A hand-driven burette is held on its reagent bottle by this nut. The burette must still swivel when the nut is tight.

Heights are from the top of the burette's seal flange, which lies on the bottle's rim.
- Flange: 42 mm across, 3 mm thick. The nut presses it down.
- Above it, a hub 34 mm across rises 6 mm to the burette's underside. The nut stays captive in that gap and turns freely.
- Bottle: GL45 neck, 45 x 4 thread from 6 to 22 mm below the datum; a glass collar begins 27 mm below and must not be touched.
- Tightened by wet or gloved fingers, up to 2 N m.
- Reagent splashes, and steam at 121 °C.
- 2,000 a year.

The nut has to pull the flange onto the rim without gripping the hub. I mould it in polypropylene, which bears the reagents and the steam; an unscrewing core forms the thread.

The skirt reaches 23.6 mm down, so it ends 3.4 mm above the glass collar and the flange always seats first. Three turns of thread engage. The hole is 34.4 mm for the 34 mm hub, and the nut rises 5.8 mm into the 6 mm gap, which leaves 0.2 mm to turn freely.

A solid top 5.8 mm thick would sink as it cools. I make the ceiling 3 mm and let only an inner and an outer rim rise to full height; the inner one guides the hub. Sixty ribs, 0.7 mm deep, give wet fingers a hold. They run along the pull, and the outside tapers from 54 to 53.3 mm so that it leaves the mould.

The model, in FreeCAD:

```python
"""Bottle nut."""

from math import cos, pi, sin

import FreeCAD as App
import Part
from FreeCAD import Vector

GL45_D = 45
NUT_R, NUT_DEEP, NUT_TOP, NUT_BAND, NUT_RIBS, NUT_THREAD = 27, 23.6, 5.8, -2.5, 60, (-18, -3)
RIB_DEPTH = 0.7
SEAL_HUB_R = 17


def rod(points):
    """A solid piece turned around z, with this outside as (r, z) points."""
    outline = [(0, points[0][1]), *points, (0, points[-1][1]), (0, points[0][1])]
    face = Part.Face(Part.makePolygon([Vector(r, 0, z) for r, z in outline]))
    return face.revolve(Vector(0, 0, 0), Vector(0, 0, 1), 360)


def ribs(radius, count, z):
    """The outline of a ribbed grip."""
    turns = [(radius - depth, 2 * pi * (i + part) / count) for i in range(count) for part, depth in ((-0.2, 0), (0.2, 0), (0.5, RIB_DEPTH))]
    points = [Vector(r * cos(a), r * sin(a), z) for r, a in turns]
    return Part.makePolygon(points + points[:1])


bore, hub = GL45_D / 2, SEAL_HUB_R + 0.2

grip = Part.makeLoft([ribs(NUT_R, NUT_RIBS, NUT_BAND), ribs(NUT_R - 0.35, NUT_RIBS, -NUT_DEEP)], True, False)

collar = rod([(NUT_R, NUT_BAND), (NUT_R - 0.15, NUT_TOP), (NUT_R - 2.6, NUT_TOP), (NUT_R - 2.8, 3), (hub + 2.7, 3), (hub + 2.5, NUT_TOP)])
rim = [e for e in collar.Edges
       if isinstance(e.Curve, Part.Circle)
       and abs(e.Curve.Radius - (NUT_R - 0.15)) < 1e-4
       and abs(e.Curve.Center.z - NUT_TOP) < 1e-4]
collar = collar.makeFillet(0.6, rim)

inside = rod([(bore + 0.9, -NUT_DEEP), (bore + 0.4, 1 - NUT_DEEP), (bore + 0.25, NUT_THREAD[0] - 0.5), (bore, NUT_THREAD[0]), (bore, NUT_THREAD[1]), (bore - 0.8, 0), (hub + 0.1, 0), (hub, NUT_TOP)])

nut = grip.fuse(collar).removeSplitter().cut(inside).removeSplitter()

result = nut
Part.show(result)
```
